A 9.5 kg air tank rides on an indoor vehicle and rests on two flat saddles, one near each end. This part ties one saddle to the steel plate below, and the tank must lift straight out once its side screws are removed. The saddle's outer face is upright, with two M8 threads 108 mm apart, 40 mm above the plate. The plate has two M8 threads, also 108 mm apart, 32 mm outward from that face, and runs on for at least 100 mm. The tank's barrel passes overhead, 69 mm above the plate. We need 40 a year.

Two faces at right angles with two screws each call for a plain angle: laser-cut from 5 mm S235, bent once with a 5 mm inside radius, and zinc-plated.

The foot points away from the saddle, so its screws can be put in before the tank comes down between the angles, and a hex key still reaches them under the barrel. It is 48 mm long, which leaves 16 mm beyond the hole centres. The upright leg stops at 56 mm, 13 mm under the barrel. The width of 152 mm puts 22 mm of sheet outside each hole centre.

Strength isn't in question. Half the tank is 47 N, and at a 32 mm lever it makes about 2 MPa in the foot. All four holes are 9 mm, which takes up 0.5 mm of scatter each way between saddle and plate. The angles stand against the saddles with no gap to spare, so the foot screws stay loose until the side screws are tight.

The part in build123d (millimetres):

```python
"""Tank angle. The origin is the middle of the tank: the plate's top lies at z = -193, and the saddle's outer face at x = 150."""

import math
from functools import cache
from typing import NamedTuple
from build123d import *

TO_X = Rot(0, 90, 0)
TO_MINUS_X = Rot(0, -90, 0)
HERE = Location()
SIDES = (1, -1)
CLEARANCE = {2.5: 2.9, 3: 3.4, 4: 4.5, 5: 5.5, 6: 6.6, 8: 9, 10: 11, 12: 13.5, 16: 17.5}


def corners(points):
    """A closed outline as (start, end, signed radius) runs. A point is (u, v), (u, v, fillet radius) or (u, v, -chamfer)."""
    ends = []
    for before, point, after in zip(points[-1:] + points[:-1], points, points[1:] + points[:1]):
        corner, size = Vector(point[:2]), point[2] if len(point) > 2 else 0
        back, on = (Vector(before[:2]) - corner).normalized(), (Vector(after[:2]) - corner).normalized()
        reach = size / math.tan(math.radians(back.get_angle(on)) / 2) if size > 0 else -size
        ends.append((corner + back * reach, corner + on * reach, math.copysign(size, on.cross(back).Z) if size > 0 else 0))
    runs = [run for this, following in zip(ends, ends[1:] + ends[:1]) for run in (this, (this[1], following[0], 0))]
    return [((a.X, a.Y), (b.X, b.Y), radius) for a, b, radius in runs if (a - b).length > 1e-6]


def outline(points, plane=Plane.XY):
    """The sketch inside a closed outline."""
    with BuildSketch(plane) as sketch:
        with BuildLine():
            for start, end, radius in corners(list(points)):
                if radius:
                    RadiusArc(start, end, -radius)
                else:
                    Line(start, end)
        make_face()
    return sketch.sketch


def slab(points, z0, z1, frame=HERE, mode=Mode.ADD):
    """Extrudes an outline from z0 to z1 of the frame."""
    plane = Plane(frame * Pos(0, 0, min(z0, z1)))
    return extrude(outline(points, plane), abs(z1 - z0), dir=plane.z_dir, mode=mode)


def grid(xs, ys, z=0):
    return [Pos(x, y, z) for x in xs for y in ys]


class Fold(NamedTuple):
    """A bent sheet: the middle line of its section on a plane, and how far it runs along that plane's normal."""
    plane: Plane
    path: list
    t: float
    r: float
    w0: float
    w1: float


ALONG_Y = Plane.XZ


def fold(sheet):
    """Extrudes a bent sheet's section."""
    path, sides = [Vector(p) for p in sheet.path], []
    ways = [(b - a).normalized() for a, b in zip(path, path[1:])]
    for hand in SIDES:
        side = []
        for at, before, after in zip(path, ways[:1] + ways, ways + ways[-1:]):
            turn, middle = before.cross(after).Z, (before + after) / (1 + before.dot(after))
            corner = at + Vector(-middle.Y, middle.X) * (hand * sheet.t / 2)
            side.append((corner.X, corner.Y, 0 if abs(turn) < 1e-9 else sheet.r if turn * hand > 0 else sheet.r + sheet.t))
        sides.append(side)
    return slab(sides[0] + sides[1][::-1], sheet.w0, sheet.w1, sheet.plane.location)


def punch(places, d, depth):
    """Round holes of a laser-cut piece."""
    add([Solid.make_cylinder(d / 2, 2 * depth).moved(at * Pos(0, 0, -depth)) for at in places], mode=Mode.SUBTRACT)


def outboard(side, x, y, z):
    """A frame on the right (1) or left (-1), with z pointing outward."""
    return Pos(side * x, y, z) * (TO_X if side > 0 else TO_MINUS_X)


CABINET_FLOOR = 315
TANK_AT = Pos(6, -350, 508)
SADDLE_X = 150
SADDLE_HALF = 76
ANGLE_T = 5
TANK_FLOOR = CABINET_FLOOR - TANK_AT.position.Z
TANK_ANGLE = Fold(ALONG_Y, [(SADDLE_X + ANGLE_T / 2, TANK_FLOOR + 56), (SADDLE_X + ANGLE_T / 2, TANK_FLOOR + ANGLE_T / 2), (SADDLE_X + 48, TANK_FLOOR + ANGLE_T / 2)], ANGLE_T, 5, -SADDLE_HALF, SADDLE_HALF)
TANK_FEET, SADDLE_SCREWS = grid([SADDLE_X + 32], (-54, 54), TANK_FLOOR), [outboard(1, SADDLE_X, y, TANK_FLOOR + 40) for y in (-54, 54)]


@cache
def make_tank_angle():
    with BuildPart() as angle:
        fold(TANK_ANGLE)
        punch(TANK_FEET + SADDLE_SCREWS, CLEARANCE[8], ANGLE_T + 1)
    return angle.part


result = make_tank_angle()
```
